- Closes the gap at a robot joint, over the screw heads, so that a rubber ring can seal on top of it.
- Heights are from the rim of the next link, a flat ring face 116 mm outside and 110 mm inside.
- The joint's neck begins 4.35 mm up: 114 mm across to a shoulder at 5.35 mm, then 116 mm.
- The rubber ring is stretched over this part and the neck, both at 116 mm.
- The part stays with the neck while the rim turns under it at up to 30 rpm, a full turn each way, without lubrication.
- It is fitted after the joint is closed and its screws are tight, and must come off again for repairs.
- Dust and splashes. 4,500 a year.

The ring rubs dry on a metal rim and has to go on when both sides are already joined. PTFE slides without grease and is soft enough to open by hand. A thin plain band is easily turned, and this volume needs no mould.

It is 116 mm outside, flush with the neck, so the rubber ring lies on one even surface. Its height is 5.2 mm in a 5.35 mm space, which leaves 0.15 mm of play so it is not clamped against the rim. The top 0.85 mm sits on the neck's 114 mm seat and centres it.

A 0.5 mm slit lets it spring round the seam. The bore is turned to 114.26 mm. When the rubber ring draws the slit shut, the bore shrinks by 0.5/π = 0.16 mm and still clears the seat by 0.1 mm. The wall is 0.87 mm.

CAD program (CadQuery, mm):

```python
"""Large slide ring. Slit, so that it opens and goes round the seam once the screws are tight; the flat ring draws the slit shut."""

from math import pi
import cadquery as cq

SHOULDER_OFFSET = 135.85  # axis 1 to the upper arm
SEAM_PLAY = 0.1
barrel_d = 118
side_x, lip_t, mouth_z = 63.5, 7, -61
RING_T = 1
RING_PLAY = 0.15
SLIT_W = 0.5

out_z = side_x - SHOULDER_OFFSET
seam_z = out_z + lip_t


def slide_ring_section():
    """A plain band, flush with the neck."""
    bore, outside, top = barrel_d - 4 * RING_T + SEAM_PLAY + round(SLIT_W / pi, 2), barrel_d - 2 * RING_T, mouth_z + RING_T - RING_PLAY - seam_z
    return cq.Workplane("XZ").polyline([(bore / 2, 0), (outside / 2, 0), (outside / 2, top), (bore / 2, top)]).close()


ring = (
    slide_ring_section()
    .revolve(360, (0, 0, 0), (0, 1, 0))
    .cut(cq.Workplane("XY").box(10, SLIT_W, 20).translate((barrel_d / 2, 0, 0)))
)

result = ring
```
